A fixed roller at the nose of an indoor robot takes the first hit of door sills, up to 500 N upward and 470 N rearward, and needs a mount whose underside is 100 mm above the floor. Taking the roller's axle and the robot's centre line as datum, its bracket bolts on from below with four M8 at 61.5 mm fore and aft by 51.5 across; M6 spacers carry the mount at 42 mm to each side, 4 behind, and at 72 to each side, 88 behind; M8 pillars to the deck stand on it 80 mm to each side; and a 40 mm fan with M3 holes 32 mm apart sits on top, 73 behind. Castors and their arms keep it within 105 mm of the centre line, 16 mm columns that stand 100 to each side and 96 behind keep it within 92 there, the body's wall within 45 mm ahead and the battery within 110 behind, sensor leads rise 70 mm to each side and 37 ahead, and 1,000 a year are planned.

All the interfaces lie in one plane, so a flat plate does the job: 3 mm S235, laser cut and powder coated.

The front spacers stand almost level with the axle and only 16 mm outside the bracket's bolts. An upward 500 N splits to 250 N a side on that short lever, 4 N m. Over some 50 mm of plate width this gives about 53 MPa. The rearward 470 N acts 56 mm lower; its 27 N m add some 77 MPa behind the bracket, under 235 in all.

The bracket's bolts go into self-clinching M8 nuts on top, so they need only one spanner, and are tightened before the shelf goes into the robot. The fan blows through a 38 mm hole, and its screws go into threads in the plate itself.

The plate is 178 mm wide and reaches 41 mm ahead of the axle and 96 behind. Its front corners are cut off at a slant so that the sensor leads rise past them.

The model, in build123d:

```python
"""Roller shelf. Between the front castors; the threshold roller is bolted under it, and the fan stands on it.

The origin lies on the floor midway between the drive wheels, 200 behind the roller's axle; -Y is forward.
"""

import math
from build123d import *

CLEAR = {2: 2.4, 3: 3.4, 4: 4.5, 5: 5.5, 6: 6.6, 8: 9}  # clearance holes by screw size
CLINCH_HOLE = {3: 4.2, 4: 5.4, 6: 8.7, 8: 10.5}  # for self-clinching nuts, by screw size
SHELF_Z = 100
SHELF_T = 3
SHELF_Y = 104
ROLLER_Y, ROLLER_SHELF, ROLLER_SPACERS, ROLLER_PILLAR = -200, (89, -241), [(42, -196), (72, -112)], (80, -200)
FAN_Y, FAN_HOLE, FAN_SCREWS = -127, 38, 32


def pair(x, y):
    return [(x, y), (-x, y)]


def quad(x, y):
    return [*pair(x, -y), *pair(x, y)]


def mirrored(points):
    return [p for at in points for p in pair(*at)]


def grid(size, y=0):
    """The four corners of a hole pattern whose middle lies on the centre line."""
    return [(u, y + v) for u, v in quad(size[0] / 2, size[1] / 2)]


CASTOR_BOLTS = (61.5, 51.5)  # 77 x 67 castor plate
ROLLER_BOLTS = grid(CASTOR_BOLTS[::-1], ROLLER_Y)


def rounded(corners):
    """A face from corners (x, y, radius)."""
    face = Face(Wire.make_polygon([(x, y) for x, y, _ in corners]))
    for x, y, radius in corners:
        if radius:
            face = face.fillet_2d(radius, [min(face.vertices(), key=lambda v: math.hypot(v.X - x, v.Y - y))])
    return face if face.normal_at().Z > 0 else -face


def holes(d, places):
    """Round holes in the sketch that is being drawn."""
    with Locations(*places):
        Circle(d / 2, mode=Mode.SUBTRACT)


FAN_BOLTS = grid((FAN_SCREWS, FAN_SCREWS), FAN_Y)

half = [(ROLLER_SHELF[0], -SHELF_Y), (ROLLER_SHELF[0], ROLLER_PILLAR[1] - 10), (ROLLER_SPACERS[0][0] + 6, ROLLER_SHELF[1])]  # the drop sensors' leads pass its cut corners
with BuildPart() as shelf:
    with BuildSketch(Plane.XY.offset(SHELF_Z)):
        add(rounded([(x, y, 8) for x, y in half + [(-x, y) for x, y in half[::-1]]]))
        holes(CLEAR[8], pair(*ROLLER_PILLAR))
        holes(CLINCH_HOLE[8], ROLLER_BOLTS)
        holes(CLEAR[6], mirrored(ROLLER_SPACERS))
        holes(FAN_HOLE, [(0, FAN_Y)])
        holes(3, FAN_BOLTS)
    extrude(amount=SHELF_T)

result = shelf.part
```
